- Job: holds the fork-shaped home sensor of a rotary axis at the height of its flag.
- Datum: the middle of the post's width and the top of the stage table that moves with it.
- Foot: vertical face of a plate, 18 mm wide and 9 mm high, with M3 threads at ±5 mm, 4.5 mm up.
- Sensor: sits on the side toward the rotary axis. Its slot's middle is at 53.75 mm. Two M2 screws go into the post 1.8 mm left of the middle, 4 mm above and below that height.
- A motor housing passes below, its top 1 mm under the datum.
- Room: up to 70 mm high.
- Operators load parts next to it. A hand may push the top with 100 N and must not leave it bent.
- Clean, dry room; needed 50 times a year.

The sensor weighs almost nothing, so the hand push decides the post. It is 62 mm tall. Pushed away from its foot, it bends most at the M3 holes, 4.5 mm up: 100 N × 57.5 mm = 5,750 N mm. The 11.2 × 2 mm left there has 7.5 mm³, which gives 770 MPa. Mild steel would stay bent. Stainless 420, hardened and tempered at about 200 °C to some 50 HRC, yields only near 1,300 MPa, so it springs back, and it needs no coating. Tempered soft, to a yield of 600 MPa, it would stay bent too.

The post is laser-cut flat. The sensor's two M2 holes are drilled and tapped before hardening, since they could hardly be tapped afterwards. A 2 mm plate gives them five turns of thread.

Its width of 18 mm matches the foot. Two 3.4 mm holes take the M3 screws. The lower edge starts at 0.3 mm, so it passes the motor housing with 1.3 mm to spare. The top corners are cut by 2 mm, where hands come near. There are two more small holes, of 3 and 2 mm.

CAD program (OpenSCAD, mm):

```openscad
// Sensor post, drawn lying flat: x from the middle of its width, y up from the top of the stage table, z through the plate toward the rotary axis.

$fn = 96;

ADAPTER_T = 9;
ROTARY_H = 34;
DISC_T = 10;
FLAG_T = 1.5;
POST_W = 18;
POST_H = 62;
POST_T = 2;
FORK_BOLT = [-7.8, 4];
BEAM_Z = ADAPTER_T + ROTARY_H + DISC_T + FLAG_T / 2;  // middle of the home sensor's slot, above the stage table
CLEARANCE_M3 = 3.4;
FORK_THREAD = 2;

POST_BOLTS = [[-5, ADAPTER_T / 2], [5, ADAPTER_T / 2]];
FORK_AT = POST_W / 2 - 3;
POST_HALF = [[POST_W / 2, 0.3], [POST_W / 2, POST_H - 2], [POST_W / 2 - 2, POST_H]];

// An outline from its half at positive u.
function both_sides(points) =
    concat(points, [for (i = [len(points) - 1 : -1 : 0]) [-points[i][0], points[i][1]]]);

module rounds(d, at) {
    for (p = at)
        translate(p)
            circle(d = d);
}

linear_extrude(POST_T)
    difference() {
        polygon(both_sides(POST_HALF));
        rounds(CLEARANCE_M3, POST_BOLTS);
        rounds(3, [[0, 30.5]]);
        rounds(2, [[-6.3, 58.3]]);
        rounds(FORK_THREAD, [for (s = [-1, 1]) [FORK_AT + FORK_BOLT[0], BEAM_Z + s * FORK_BOLT[1]]]);
    }
```
